The lower of two interlocking base blocks of a magnetic stacking toy robot needs its main shell, which a flat 1.5 mm cover shuts on one broad side, with a 4 mm tab over each magnet. Taking the middle of the underside as datum, a second block 20 mm thick drops across it from above and rests 18 mm up, this block enters a 23 mm slot in that one, and a waist with a flat foot about 31 mm across stands over both at 36 mm. Two disc magnets, 8 × 4 mm with upright axes, lie on the centreline about 2 mm behind the resting face and the underside; they must stay in through an 850 mm drop, 1 kg falling 100 mm and 110 N from above, no water may enter, and 100,000 are needed a year.

The shell has to interlock, stand firm and never release a magnet. It is injection moulded in ABS, which is tough and takes an ultrasonic weld. The block is 20 mm thick, 1.5 mm clear a side in the neighbour's slot, and its own slot is 23 mm wide for the same reason, cut down to 18 mm. At 56 mm long, it stands on a flat reaching about 18 mm each way; the lower corners are bevelled.

Each disc stands in a pocket 9 mm wide and 4.6 mm deep, too shallow for it to turn over, and a fin on the floor and the cover's tab keep it at mid-thickness. The pocket walls end level with the cover's ledge, so a weld can close each pocket separately. The ledge is 0.7 mm wide and runs unbroken round the edge against water. It lies 1.8 mm deep: the 1.5 mm cover plus a 0.3 mm weld bead. Two hollow posts, 18 mm either side of the middle, prop the cover. The floor is 2 mm, to carry the ribs.

The part in CadQuery (millimetres):

```python
"""Cross block tray.

Built with its open side on z = 0, x along the block and y up from the underside, whose middle is at (0, 0, 10).
"""

import math
import cadquery as cq

WALL = 1.5  # the cover
THICK_WALL = 2.0  # the floor, which carries deep ribs
DRAFT = 0.5  # degrees, on the block's sides, the pockets and the posts
CORE_DRAFT = 1  # inside the tray
RIB = 0.95
FIN = 1.1
INNER_R, ROOT_R = 0.6, 0.4  # corners of pockets and covers, and the roots of ribs and posts
PLAY = 0.15  # a side, between lip and cover
BEAD_H, BEAD_TIP, BEAD_FLANK = 0.3, 0.15, 30  # energy director of 60 degrees
TRAY_LIP = 1.2  # rim round an inset cover
TRAY_WALL = 1.9  # lip and the ledge for the bead, unbroken all round
LIP_DRAFT = 2  # leads the cover in
RIM_R, BACK_R = 0.6, 0.8  # edges of a tray
CORNER_R = 2.4  # corners of a tray's outline
GATE_ROOM, GATE_ROOM_W = 0.4, 3.2  # the lip clears the stump of the cover's gate
POST_D = 4.6  # hollow posts in the trays, to which the covers are welded too
DISC_POCKET = (9, 4.6)
BASE_H, BASE_T = 36, 20
CROSS_L, CROSS_BEVEL = 56, 9
SLOT_W, SLOT_R = 23, 2
CROSS_TOP_R = 1.5
CROSS_POSTS = [(x, 16) for x in (-18, 18)]
BASE_GATE_X = 15.5  # the cover is gated on the underside, away from the magnets
SLOPE = math.tan(math.radians(DRAFT))
LIP_SLOPE = math.tan(math.radians(LIP_DRAFT))
BEAD_ROOT = BEAD_TIP + 2 * BEAD_H * math.tan(math.radians(BEAD_FLANK))
LEDGE = WALL + BEAD_H
COVER_EDGE = TRAY_LIP + PLAY
BEAD_LINE = COVER_EDGE + BEAD_ROOT / 2  # the bead's outer flank leads the cover in
CROSS_POCKETS = [((0, BASE_H / 2 - TRAY_WALL), -90), ((0, TRAY_WALL), 90)]  # the second holds the waist when the base stands upside down


def cross_outline():
    x, slot = CROSS_L / 2, SLOT_W / 2
    outline = cq.Wire.makePolygon(
        [
            (x - CROSS_BEVEL, 0), (x, CROSS_BEVEL), (x, BASE_H), (slot, BASE_H), (slot, BASE_H / 2),
            (-slot, BASE_H / 2), (-slot, BASE_H), (-x, BASE_H), (-x, CROSS_BEVEL), (CROSS_BEVEL - x, 0),
        ],
        close=True,
    )
    for low, high, r in [
        (0, CROSS_BEVEL, CORNER_R),
        (BASE_H / 2, BASE_H / 2, SLOT_R),
        (BASE_H, BASE_H, CROSS_TOP_R),
    ]:
        corners = [v for v in outline.Vertices() if low - 0.01 < v.Y < high + 0.01]
        outline = outline.fillet2D(r, corners)
    return outline


def inset(outline, by, least_r=0):
    """The outline drawn inward, with no corner tighter than least_r."""
    inner = outline.offset2D(-by - least_r)[0]
    if least_r:
        inner = inner.offset2D(least_r)[0]
    return cq.Sketch().face(inner)


def tapered(plan, start, end, angle=DRAFT):
    """The plan drawn from the height start to the height end, narrowing on its way."""
    return cq.Workplane("XY", origin=(0, 0, start)).placeSketch(plan).extrude(end - start, taper=angle)


def bead(outline, line, root, tip):
    """A ridge that follows the outline, line inside it."""
    ridge = tapered(inset(outline, line - BEAD_ROOT / 2, INNER_R), root, tip, BEAD_FLANK)
    core = tapered(inset(outline, line + BEAD_TIP / 2, BEAD_TIP + BEAD_ROOT / 2), tip, root, BEAD_FLANK)
    return ridge.cut(core)


def pocket(size, root, edge, middle):
    """Three walls round a magnet, open toward -x where the block's wall shuts them, and a fin that, with the cover's tab, keeps it at middle."""
    width, depth = size
    grow = SLOPE * (root - edge)
    outside = (
        cq.Sketch()
        .rect(2 * (depth + RIB + grow), width + 2 * (RIB + grow))
        .vertices()
        .fillet(INNER_R + RIB)
    )
    inside = (
        cq.Sketch()
        .push([(-depth / 2, 0)])
        .rect(3 * depth, width)
        .reset()
        .vertices()
        .fillet(INNER_R + grow)
    )
    fin_edge = middle + width / 2
    fin = cq.Sketch().push([(depth / 2, 0)]).rect(depth + RIB, FIN + 2 * SLOPE * (root - fin_edge))
    return (
        tapered(outside, root, edge)
        .cut(tapered(inside, edge, root))
        .union(tapered(fin, root, fin_edge))
    )


def post(root, top):
    """A post, cored down to its root."""
    tube = tapered(cq.Sketch().circle(POST_D / 2 + SLOPE * (root - top)), root, top)
    return tube.cut(tapered(cq.Sketch().circle(POST_D / 2 - RIB), top, root))


def tray_room(outline, thickness, pockets, posts):
    """The inside of a tray, round its pockets and posts."""
    floor = thickness - THICK_WALL
    room = tapered(inset(outline, TRAY_WALL, 2 * ROOT_R), 0, floor, CORE_DRAFT)
    for (x, y), angle in pockets:
        walls = pocket(DISC_POCKET, floor, LEDGE, thickness / 2)
        room = room.cut(walls.rotate((0, 0, 0), (0, 0, 1), angle).translate((x, y, 0)))
    for x, y in posts:
        room = room.cut(post(floor, LEDGE).translate((x, y, 0)))
    return room.faces(">Z").edges().fillet(ROOT_R)


def tray(outline, thickness, room, cover_gate):
    """A drafted tray with a ledge for its cover. A fine groove on its back matches the cover's seam."""
    lip = tapered(inset(outline, TRAY_LIP - LEDGE * LIP_SLOPE), 0, LEDGE, LIP_DRAFT)
    lead = 2 * WALL * LIP_SLOPE
    gate_room = tapered(cq.Sketch().rect(GATE_ROOM_W + lead, 2 * GATE_ROOM + lead), 0, WALL, LIP_DRAFT)
    return (
        tapered(cq.Sketch().face(outline), 0, thickness)
        .faces(">Z").edges().fillet(BACK_R)
        .faces("<Z").edges().fillet(RIM_R)
        .cut(room)
        .cut(lip)
        .cut(bead(outline, BEAD_LINE, thickness, thickness - BEAD_H))
        .cut(gate_room.translate((*cover_gate, 0)))
    )


outline = cross_outline()
room = tray_room(outline, BASE_T, CROSS_POCKETS, CROSS_POSTS)

result = tray(outline, BASE_T, room, (BASE_GATE_X, COVER_EDGE))
```
